Between a servo's output gear and its angle sensor sits a small link, and any slack in it becomes steering error. Datum: the floor of the gear's pocket, on the axis.

- Pocket in the steel gear: Ø4.8 round, with a Ø2.6 lobe centred 1.8 mm off the axis, 2.2 mm deep; a further 0.2 mm is free before a bearing, whose inner ring, Ø6 in the bore, stands still.
- Sensor shaft: brass, Ø3, one flat 1.0 mm from the axis on the lobe's side. The flat is 2.5 mm long, and the shaft ends 0.2 mm short of the floor.
- No free angle in either joint, over 190° of swing.
- Torque: only the sensor's own friction.
- The gear is lowered blind over the shaft, so the link must find it, and must go together one way only.
- Grease is present.
- 5,000 a year; the maker's moulds do not hold fits of a few hundredths.

Slack is the enemy here and torque is negligible, so the link should be soft enough to be squeezed on both sides. Acetal does that and does not mind grease. The squeeze is only hundredths, finer than the moulds hold, so I mill it from sheet and saw it off.

The outside follows the pocket, 0.04 mm larger across, and presses in. The bore is 2.98 mm and its flat sits 0.01 mm closer to the axis than the shaft's, so the shaft is gripped too. Lobe and flat each allow one angle. Upside down, though, the link goes in just as well, and a single funnel would then lie on the pocket's floor, with none for the shaft. So it has the same 3.7 mm funnel at both ends, and either way up is right. The second is countersunk after the sawing, with the link turned over in a nest.

A slot 3.4 mm wide under the bore's flat clears the shaft's round beside it, so the cutter leaves no radius in the way of the corners; the flat itself bears right out to them. The mouth opens as a 3.7 mm funnel to catch the shaft when the gear comes down. At 2.4 mm high, the link would fill the pocket and the free 0.2 mm. That would leave no clearance: the lobe reaches 3.12 mm from the axis, over the edge of the bearing's still inner ring, and could rub there. So the link is 2.3 mm high, which leaves 0.1 mm free and, between its two funnels, 1.58 mm of the bore's round. The funnels cut deeper into the flat: it keeps that length at its corners, which stop the shaft from turning, but only 0.58 mm at its middle.

The model, in CadQuery:

```python
"""Coupling. The potentiometer's shaft enters at z = 0; the floor of the gear's pocket, the brief's datum, is at z = 2.3."""

import math
import cadquery as cq

RELIEF_H, RING_GAP = 0.2, 0.1  # free between pocket and bearing, and what the coupling leaves of it
POT_SHAFT_D = 3
POT_FLAT_Y = 1
POCKET_D, LOBE_D, LOBE_Y, POCKET_DEPTH = 4.8, 2.6, 1.8, 2.2
COUPLING_H, COUPLING_PRESS, SHAFT_GRIP = RELIEF_H + POCKET_DEPTH - RING_GAP, 0.04, 0.02
FLAT_RELIEF_L, FLAT_RELIEF_W, FUNNEL_D = 3.4, 1.1, 3.7


def polar(radius, angle):
    return radius * math.cos(angle), radius * math.sin(angle)


def pocket_outline(more=0):
    """The coupling's pocket: round on the axis, with one lobe toward +y."""
    body, lobe = (POCKET_D + more) / 2, (LOBE_D + more) / 2
    flank = math.asin((body - lobe) / LOBE_Y)
    (bx, by), (lx, ly) = polar(body, flank), polar(lobe, flank)
    return (
        cq.Workplane("XY")
        .moveTo(-bx, by)
        .threePointArc((0, -body), (bx, by))
        .lineTo(lx, LOBE_Y + ly)
        .threePointArc((0, LOBE_Y + lobe), (-lx, LOBE_Y + ly))
        .close()
    )


def flatted_bore():
    """The coupling's bore, relieved for the corners of the shaft's flat."""
    flat_y = POT_FLAT_Y - SHAFT_GRIP / 2
    above_flat = (
        cq.Workplane("XY")
        .center(0, flat_y + POT_SHAFT_D / 2)
        .rect(POT_SHAFT_D, POT_SHAFT_D)
        .extrude(COUPLING_H)
    )
    relief = (
        cq.Workplane("XY")
        .center(0, flat_y - FLAT_RELIEF_W / 2)
        .slot2D(FLAT_RELIEF_L, FLAT_RELIEF_W)
        .extrude(COUPLING_H)
    )
    return (
        cq.Workplane("XY")
        .circle((POT_SHAFT_D - SHAFT_GRIP) / 2)
        .extrude(COUPLING_H)
        .cut(above_flat)
        .union(relief)
    )


def lead_in(diameter):
    """A 90 deg countersink from the origin down -z."""
    cone = cq.Solid.makeCone(diameter / 2, 0, diameter / 2, dir=cq.Vector(0, 0, -1))
    return cq.Workplane(obj=cone)


result = (
    pocket_outline(COUPLING_PRESS)
    .extrude(COUPLING_H)
    .cut(flatted_bore())
    .cut(lead_in(FUNNEL_D).rotate((0, 0, 0), (1, 0, 0), 180))
    .cut(lead_in(FUNNEL_D).translate((0, 0, COUPLING_H)))  # so that either way up is right
)
```
